- Outermost layer at the end of a linear runner block: backs a soft rubber wiper, 1.5 mm thick, and keeps chips off it.
- Datum: the rail's middle. Rail outline, half width at height: 6.5 at y 5; 9 from y 2.5 to -2.5; 6 from -5.5 to -7.5; 10 at -11.
- The rubber lip presses on the rail all round. The plate must never touch the rail.
- Two M3 button screws at (±18.5, 12), heads 5.7 wide. Under the plate stand 6 mm collars, level with the rubber.
- Free room: x -23.5 to 25, y -11.5 to 17.5, and 2.3 mm of depth, screw heads not counted.
- Damp dust and grease.
- 12,000 a year.

A flat plate with a hole pattern, 12,000 times a year, is a stamping. One stroke of a compound die cuts the outline and both holes, so they keep their places to each other; tumbling then takes off the burr that could cut the rubber. Stainless 304 needs no coating on the cut edges.

The plate is 46 wide and 27.5 high, and 1 mm thick, which fits the depth. Its opening follows the rail at 0.8 mm. That clears the rail with room for the screw holes' play, yet leaves only a narrow rim of rubber unsupported.

The holes are 3.4 mm, so the plate bears on the 6 mm collars and the screws cannot crush the wiper. At least 2.8 mm of metal stays beside each hole, ample for blanking this thickness.

The part in OpenSCAD (millimetres):

```openscad
// Wiper plate.

$fn = 96;

SEAT = -13;
RAIL_W = 20;
RAIL_TOP = 5;
RAIL_FLANK = [[RAIL_W / 2, SEAT], [RAIL_W / 2, -11], [6, -7.5], [6, -5.5], [9, -2.5], [9, 2.5], [6.5, RAIL_TOP]];
CAP_W = 46;
CAP_TOP = 17;
CAP_SCREW_X = 18.5;
CAP_SCREW_Y = 12;
WIPER_PLATE_T = 1;
CARRIAGE_Y = [-10.5, 17.5];
SIDES = [-1, 1];
CAP_HOLES = [for (s = SIDES) [s * CAP_SCREW_X, CAP_SCREW_Y]];

thickness = WIPER_PLATE_T;
hole = 3.4;
eps = 0.01;

function about(width, middle = 0) = [middle - width / 2, middle + width / 2];

// A rectangle between two x and two y.
module band(xs, ys, radius) {
    offset(r = radius)
        translate([xs[0] + radius, ys[0] + radius])
            square([xs[1] - xs[0] - 2 * radius, ys[1] - ys[0] - 2 * radius]);
}

// The rail, or an opening that clears it by gap; a negative gap grips it.
module rail_section(gap = 0) {
    offset(delta = gap)
        polygon(concat(
            RAIL_FLANK,
            [for (i = [len(RAIL_FLANK) - 1 : -1 : 0]) [-RAIL_FLANK[i][0], RAIL_FLANK[i][1]]]
        ));
}

// The plate's face, astride the rail.
module cap_outline(gap) {
    difference() {
        band(about(CAP_W), [CARRIAGE_Y[0], CAP_TOP], 2);
        rail_section(gap);
    }
}

difference() {
    linear_extrude(thickness)
        cap_outline(0.8);
    for (p = CAP_HOLES)
        translate([p[0], p[1], -eps])
            cylinder(d = hole, h = thickness + 2 * eps);
}
```
